Every few years a technician changes the backup battery of a robot's measuring board. The battery hangs on the inside of a small lid, on a hook-and-loop pad, and comes out with it. Please design that lid.

It closes a window 38 mm wide and 60 mm high in a flat, upright steel cover. From the window's centre, two M4 threads in the cover lie 25 mm to the left and right. They go right through it, and thread-locking compound on the screws seals them. A closed-cell foam seal, 3 mm thick, goes between lid and cover and is squeezed to 2 mm. The battery measures 34 × 54 × 20 mm and weighs 60 g.

Outside there is mortar splash and daily rinsing at low pressure. Quantity: 1,500 a year.

The lid only has to press foam evenly and carry 60 g, so a flat plate will do. It measures 62 × 76 mm. That leaves 12 mm of sealing face at the sides, with each screw in its middle, and 8 mm above and below.

With only two screws, the top and bottom edges stand 38 mm from the screw line. A thin sheet would bow there and let the foam relax, so I take 2.5 mm steel.

The two holes are Ø4.5. The corners have a 6 mm radius.

Laser cutting gives outline and holes in one pass and needs no tool. Tumbling takes off the burrs that would cut the foam, and paint all over protects the mild steel from rinse water.

CAD program (CadQuery, mm):

```python
"""Battery lid, drawn lying flat: X across, Y along its height, the foam's side on z = 0, the origin at the window's centre."""

import cadquery as cq

CLEARANCE = 4.5  # ISO 273, medium
BOX_T = 2.5
BATTERY_LID = (62, 76)
BATTERY_SCREWS = [(25, 0), (-25, 0)]

result = (
    cq.Workplane("XY")
    .rect(*BATTERY_LID)
    .extrude(BOX_T)
    .edges("|Z")
    .fillet(6)
    .faces(">Z")
    .workplane(origin=(0, 0, BOX_T))
    .pushPoints(BATTERY_SCREWS)
    .hole(CLEARANCE)
)
```
